- Holds a robot's main switch and a push button behind a service hatch.
- Datum: the deck's top face, in the middle, below the plane of the switches' seats.
- Rocker switch: needs an opening of 19.2 x 13 mm centred 84 mm up, and snaps behind a 2 mm panel.
- Push button: 12 mm thread, centred 118 mm up.
- Hatch: its opening is 92 mm wide and ends 148 mm up. Two magnets in it, 32 mm to each side and 100 mm up, must hold it to this part. A collar round the opening, 94 mm wide inside and open up to 153 mm to clear a finger notch, reaches in to 1 mm before the switches' plane, so that the open hatch bares only the switches.
- Deck: M3 threads 28 mm to each side, 10 mm outward from the datum's plane.
- The switches' leads need a tie point near the foot.
- Somebody may press the button with 50 N.
- 3,000 a year, used indoors.

The hatch's magnets need something to pull on, so this is steel, not aluminium. The rocker's snap wings set the thickness at 2 mm. DC01 sheet is laser-cut with all openings, folded once and zinc-plated.

The upright face is 96 mm wide and 154 mm high, to close the hatch's collar and hide what lies behind. It laps the collar's inner edge by 1 mm at the top and at each side. A face as large as the hatch's opening, 92 mm wide and 148 mm high, would end 5 mm below that edge and 1 mm short of it at each side, and leave slits there. The robot's computer hangs on a panel behind the bracket, with the underside of its case 152 mm up, so the face stands 2 mm in its way to the back. The designer of the assembly is asked to have panel and computer lifted 4 mm together as the case passes over the face, both in and out. The computer's mounting plate reaches down to 140 mm, and its lower screws sit 146 mm up, behind the face: to change the computer alone, take the bracket off first. The foot turns outward for 20 mm, where its two M3 screws can be reached from the back.

A push of 50 N at the button bends the fold with 50 x 118 / (96 x 2² / 6) = 92 MPa, below the 140 MPa at which the softest DC01 yields. So it needs no side flanges.

Two slots beside each other near the foot take a cable tie, which keeps a tug on the leads away from the switch terminals.

The model, in build123d:

```python
"""Switch bracket.

The origin lies on the deck at the upright's inner face, 2 mm inward of the switches' seats. y points up, z outward to the hatch.
"""

import math
from build123d import *

HATCH_Z = 338
HATCH_SIZE = (92, 96)
HATCH_NOTCH = 4
FACE_MARGIN = 2  # past hatch and notch: 1 mm to the collar's inner edge, and 1 mm of lap
BATTERY_SIZE = (132, 220, 93)
BATTERY_Y = 35
BOX_T = 2
BOX_TOP = 142
BRIDGE_Y = -224
BRIDGE_TOP = 155
DECK_TOP, TIER, SHELF_T, SHEET_T = 238, 338, 3, 2
LEVELS = [DECK_TOP + k * TIER for k in range(3)]  # top faces of deck, shelf and roof
UPRIGHT_T = 12
REAR_UPRIGHT = (50, 176)
REAR_UPRIGHT_TOP = 822
PANEL_Y = REAR_UPRIGHT[1] + UPRIGHT_T / 2
SWITCH_Y, SWITCH_Z, RELEASE_Z = 240, 322, 356
LAMP_SIZE = (220, 17, 15)
DOCK_PAD = 3
DOCK = Location((-542, 305, DOCK_PAD))
BATTERY_SOCKET = (-45, 110, 35)
LAMP_LEAD = (100, -LAMP_SIZE[1] / 2, 2)
SIDES = {"left": 1, "right": -1}
X, Y, Z = Vector(1, 0, 0), Vector(0, 1, 0), Vector(0, 0, 1)
TAIL = [Vector(116, LEVELS[2] - SHELF_T / 2), Vector(PANEL_Y + SHELF_T / 2, REAR_UPRIGHT_TOP + 6)]
TAIL_WAY, TAIL_MIDDLE = Plane.YZ.from_local_coords(TAIL[0] - TAIL[1]).normalized(), Plane.YZ.from_local_coords((TAIL[0] + TAIL[1]) / 2)
BOX_SIDE, BOX_END, PANEL_FACE = BATTERY_SIZE[0] / 2 + 2 * BOX_T, BATTERY_SIZE[1] / 2 + BOX_T + 1.5, PANEL_Y + SHEET_T
TIES = {
    **{f"{name} {hand}": (piece, (s * x, y, z), Vector(s * way.X, way.Y, way.Z), Vector(s * out.X, out.Y, out.Z)) for hand, s in SIDES.items()
       for name, piece, (x, y, z), way, out in [
        ("motor", "Battery box", (BOX_SIDE, 35, 124), Y, X),
        ("sensors", "Battery box", (BOX_SIDE, -58, 120), Z, X),
        ("flank", "Battery box", (BOX_SIDE, 0, 60), Y, X),
        ("tail", "Battery box", (BOX_SIDE, 100, 85), Y, X),
        ("bridge top", "Sensor bridge", (62, -145, BRIDGE_TOP - SHEET_T), Y, -Z),
        ("bridge", "Sensor bridge", (62, BRIDGE_Y, 130), X, Y),
        ("lower back", "Deck", (125, 182, LEVELS[0]), X, Z),
        ("lower side", "Deck", (184, 112, LEVELS[0]), Y, Z),
        ("upper back", "Shelf", (125, 182, LEVELS[1]), X, Z),
        ("upper side", "Shelf", (184, 112, LEVELS[1]), Y, Z),
        ("edge high", "Rear panel", (73, PANEL_FACE, 630), Z, Y),
        ("edge middle", "Rear panel", (73, PANEL_FACE, 500), Z, Y),
        ("edge low", "Rear panel", (73, PANEL_FACE, 356), Z, Y)]},
    **{name: ("Rear panel", (x, PANEL_FACE, z), Z, Y)
       for name, x, z in (("trunk low", -26, 270), ("trunk high", -26, 570), ("supply", 0, 270), ("lidar", 26, 290), ("camera low", 26, 610), ("network low", 0, 610))},
    **{name: ("Roof", TAIL_MIDDLE + X * x + TAIL_WAY.cross(X) * SHELF_T / 2, TAIL_WAY, TAIL_WAY.cross(X))
       for name, x in (("head trunk", -40), ("network high", 0), ("camera high", 40))},
    **{name: ("Roof", (80, y, LEVELS[2]), Y, Z) for name, y in (("roof", 45), ("camera front", -95))},
    "pack": ("Battery box", (BATTERY_SOCKET[0], BATTERY_Y + BOX_END, BOX_TOP + 14), Z, Y),
    "rear bumper": ("Battery box", (-BOX_SIDE, 128, 118), Z, -X),
    "charge": ("Battery box", (BOX_SIDE, 128, 118), Z, X),
    "dock back": ("Dock chassis", DOCK.position + (0, -SHEET_T, 200), Z, -Y),
    "dock floor": ("Dock chassis", DOCK.position + (0, -55, SHEET_T), X, Z),
    "bumper top": ("Sensor bridge", (39, -145, BRIDGE_TOP - SHEET_T), Y, -Z),
    "switches": ("Switch bracket", (26, SWITCH_Y - SHEET_T, 264), Z, -Y),
    "lamp low": ("Shelf", (LAMP_LEAD[0], 138, LEVELS[1] - SHELF_T), Y, -Z),
    "bumper": ("Sensor bridge", (0, BRIDGE_Y, 105), Z, Y),
    "brake": ("Battery box", (-16, BATTERY_Y - BOX_END, 122), Z, -Y),
}


def both(points):
    """Each point on the left, then on the right."""
    return [(s * p[0], *p[1:]) for s in (1, -1) for p in map(tuple, points)]


def facing(point, way):
    """A place whose z looks along way, and whose x is level."""
    way = Vector(way)
    return Plane(Vector(point), X if abs(way.Z) > 0.99 else Z.cross(way), way).location


def slope(degrees):
    return math.tan(math.radians(degrees))


def bore(places, d, depth=12):
    """Round holes that reach depth to each side of their places."""
    with Locations(*places):
        Cylinder(d / 2, 2 * depth, mode=Mode.SUBTRACT)


def bent(points, t, radius=None):
    """The section of a sheet whose middle runs through points."""
    radius = radius or (t if t < 3 else 4)
    p = [Vector(q) for q in points]
    ways = [(b - a).normalized() for a, b in zip(p, p[1:])]
    edges, tips = [], []
    for shift in (t / 2, -t / 2):
        last = first = p[0] + Z.cross(ways[0]) * shift
        for corner, a, b in zip(p[1:], ways, ways[1:]):
            turn, back = math.copysign(1, a.cross(b).Z), (radius + t / 2) * slope(a.get_angle(b) / 2)
            centre = corner - a * back + Z.cross(a) * turn * (radius + t / 2)
            start, end = corner - a * back + Z.cross(a) * shift, corner + b * back + Z.cross(b) * shift
            edges += [Edge.make_line(last, start), Edge.make_three_point_arc(start, centre + (corner - centre).normalized() * (start - centre).length, end)]
            last = end
        tips.append((first, p[-1] + Z.cross(ways[-1]) * shift))
        edges.append(Edge.make_line(last, tips[-1][1]))
    return Face(Wire(edges + [Edge.make_line(a, b) for a, b in zip(*tips)]))


def strip(plane, points, t, width, radius=None):
    """A bent strip, half of its width to each side of the plane."""
    return Solid.extrude(plane.offset(-width / 2) * bent(points, t, radius), plane.z_dir * width)


SWITCH_BRACKET = facing((0, SWITCH_Y - SHEET_T, DECK_TOP), Y)
SWITCH_SCREWS = both([(28, SWITCH_Y + 10)])


def within(place, places):
    return [place.inverse() * p for p in places]


def tie_slots(name, place, t):
    for piece, spot, way, out in TIES.values():
        if piece == name:
            with BuildSketch(place.inverse() * Plane(Vector(spot), way, out).location) as slots, GridLocations(0, 10, 1, 2):
                SlotOverall(8, 3.5)
            extrude(slots.sketch, -t, mode=Mode.SUBTRACT)


with BuildPart() as bracket:
    top = HATCH_Z + HATCH_SIZE[1] / 2 + HATCH_NOTCH + FACE_MARGIN - DECK_TOP
    add(strip(Plane.YZ, [(top, SHEET_T / 2), (SHEET_T / 2, SHEET_T / 2), (SHEET_T / 2, 20)], SHEET_T, HATCH_SIZE[0] + 2 * FACE_MARGIN))
    fillet(bracket.edges().filter_by(Axis.Z).group_by(Axis.Y)[-1], 8)
    with Locations((0, SWITCH_Z - DECK_TOP)):
        Box(19.2, 13, 10, mode=Mode.SUBTRACT)  # rocker switch 21 x 15
    bore([(0, RELEASE_Z - DECK_TOP)], 12.2)
    bore(within(SWITCH_BRACKET, [Pos(*p, DECK_TOP) for p in SWITCH_SCREWS]), 3.4, 4)
    tie_slots("Switch bracket", SWITCH_BRACKET, SHEET_T)

result = bracket.part
```
